Between a slide's home sensor and its fixed frame goes a carrier that lets the fitter shift the home point by 0.5 mm either way. Take the line through the sensor's two M2 screws as datum; they are 8.4 mm apart and reach 2 mm below the sensor's seat. The sensor's fork hangs 2.2 mm below that seat, from 2.5 mm ahead of the line forwards. The frame offers a trough 18 mm wide, with two M2.5 threads 10.4 mm apart, 5 mm behind the line; the trough is open 9 mm behind it. The fork must clear the trough's floor. Loads are only those of handling and vibration. The yearly number is 500.

The sensor's screws leave just 2 mm for a thread, so the carrier is steel: DC01 sheet, 2.5 mm thick, where M2 gets about five pitches. That thickness also lifts the fork 0.3 mm clear of the trough's floor.

The blank is laser-cut to 11 × 17.5 mm with 1 mm corners. In the 18 mm trough it has 0.25 mm at each side, so it slides almost straight while it is being set. Its front edge is 2.2 mm ahead of the sensor's screws, 0.3 mm short of the hanging fork.

Two slots, 2.9 mm wide with centres 1 mm apart, give the ±0.5 mm of adjustment. They are cut with the outline. The sensor's holes are drilled and tapped afterwards in a jig, and the plate is blackened against rust.

CAD program (OpenSCAD, mm):

```openscad
// Sensor plate. Origin: the front edge, on the underside. Its slots set the home point, half the distance between their end centres either way.

$fn = 96;

CLEAR_2_5 = 2.9;
SENSOR_SCREW_X = 11;
SENSOR_SCREW_PITCH = 8.4;
PLATE_X = 8.8;
PLATE_L = 11;
PLATE_W = 17.5;
PLATE_T = 2.5;
PLATE_R = 1;
PLATE_SCREW_X = 16;
PLATE_SCREW_PITCH = 10.4;
PLATE_ADJUST = 1;
PLATE_HOLES = [for (s = [-1, 1]) [PLATE_SCREW_X, s * PLATE_SCREW_PITCH / 2]];
SENSOR_HOLES = [for (s = [-1, 1]) [SENSOR_SCREW_X, s * SENSOR_SCREW_PITCH / 2]];

// The same holes, measured from a piece's origin at x.
function shifted(points, x) = [for (p = points) [p[0] - x, p[1]]];

module rounded_plate(l, w, r) {
    translate([r, -w / 2 + r])
        offset(r = r)
            square([l - 2 * r, w - 2 * r]);
}

module slot(separation, d) {
    hull()
        for (s = [-1, 1])
            translate([s * separation / 2, 0])
                circle(d = d);
}

module plate() {
    linear_extrude(height = PLATE_T)
        difference() {
            rounded_plate(PLATE_L, PLATE_W, PLATE_R);
            for (p = shifted(PLATE_HOLES, PLATE_X))
                translate(p)
                    slot(PLATE_ADJUST, CLEAR_2_5);
            for (p = shifted(SENSOR_HOLES, PLATE_X))
                translate(p)
                    circle(r = 2 / 2);
        }
}

plate();
```
